In a plate camera, a pair of small gears on one cross shaft pushes the focusing slide through a rack at each edge. The racks are brass, module 0.4 with a 20 degree pressure angle, and 3.3 mm wide; their pitch line runs 3.0 mm above the shaft's axis. The shaft is 3.0 mm across with a flat 1.1 mm from its centre. Each gear works in a window 9 mm long and 4 mm wide, centred on the shaft. Both must push in step, or the slide jams. Allow for one gear taking the full 5 N. No one will oil them, and 2,000 are needed yearly.

A 3 mm pitch radius at module 0.4 means 15 teeth, so a turn moves the slide 18.8 mm. The gear is 6.8 mm across its tips and 2.8 mm wide. It clears the window all round and stays within the rack's width.

The bore is 3.03 mm with a broached flat that matches the shaft's. That is a slip fit, which would let the gear creep sideways, so it is glued to the shaft in line with the middle of the rack. The flat always lies under a gap between teeth, so two gears on one shaft line up without setting. At its thinnest, the metal between bore and tooth roots is 1 mm.

One gear alone at 5 N bends its tooth at about 5 / (2.8 x 0.4 x 0.29) = 15 MPa. Strength doesn't settle the material; running dry does, and 303 stainless on brass is a mild pair that won't rust. The teeth are hobbed 0.04 mm thin, so that they don't bind in the rack.

The part in FreeCAD (millimetres):

```python
"""Pinion."""

import FreeCAD as App
import Part
from FreeCAD import Vector
from math import acos, cos, pi, radians, sin, tan

SHAFT_D = 3
PINION_BORE = SHAFT_D + 0.03
SHAFT_FLAT = 0.4
MODULE = 0.4
TEETH = 15
PINION_WIDTH = 2.8
RACK_PITCH = pi * MODULE

BACKLASH, FLANK = 0.04, radians(20)


def flatted(d):
    """The shaft's section, with its flat toward -x."""
    flat = Part.makeBox(d, d + 1, PINION_WIDTH, Vector(SHAFT_FLAT - d / 2, -(d + 1) / 2, -PINION_WIDTH / 2))
    return Part.makeCylinder(d / 2, PINION_WIDTH, Vector(0, 0, -PINION_WIDTH / 2)).common(flat)


def polar(r, a):
    return Vector(r * cos(a), r * sin(a), -PINION_WIDTH / 2)


pitch = MODULE * TEETH / 2
root, tip = pitch - 1.25 * MODULE, pitch + MODULE
base, involute = pitch * cos(FLANK), lambda a: tan(a) - a
half = lambda r: (RACK_PITCH / 2 - BACKLASH) / (2 * pitch) + involute(FLANK) - involute(acos(min(1, base / r)))

outline = []
for i in range(TEETH):
    a = 2 * pi * i / TEETH
    outline += [
        Part.LineSegment(polar(root, a - half(base)), polar(base, a - half(base))),
        Part.Arc(polar(base, a - half(base)), polar(pitch, a - half(pitch)), polar(tip, a - half(tip))),
        Part.LineSegment(polar(tip, a - half(tip)), polar(tip, a + half(tip))),
        Part.Arc(polar(tip, a + half(tip)), polar(pitch, a + half(pitch)), polar(base, a + half(base))),
        Part.LineSegment(polar(base, a + half(base)), polar(root, a + half(base))),
        Part.Arc(
            polar(root, a + half(base)),
            polar(root, a + pi / TEETH),
            polar(root, a + 2 * pi / TEETH - half(base)),
        ),
    ]

profile = Part.Face(Part.Wire([curve.toShape() for curve in outline]))
result = profile.extrude(Vector(0, 0, PINION_WIDTH)).cut(flatted(PINION_BORE))
Part.show(result)
```
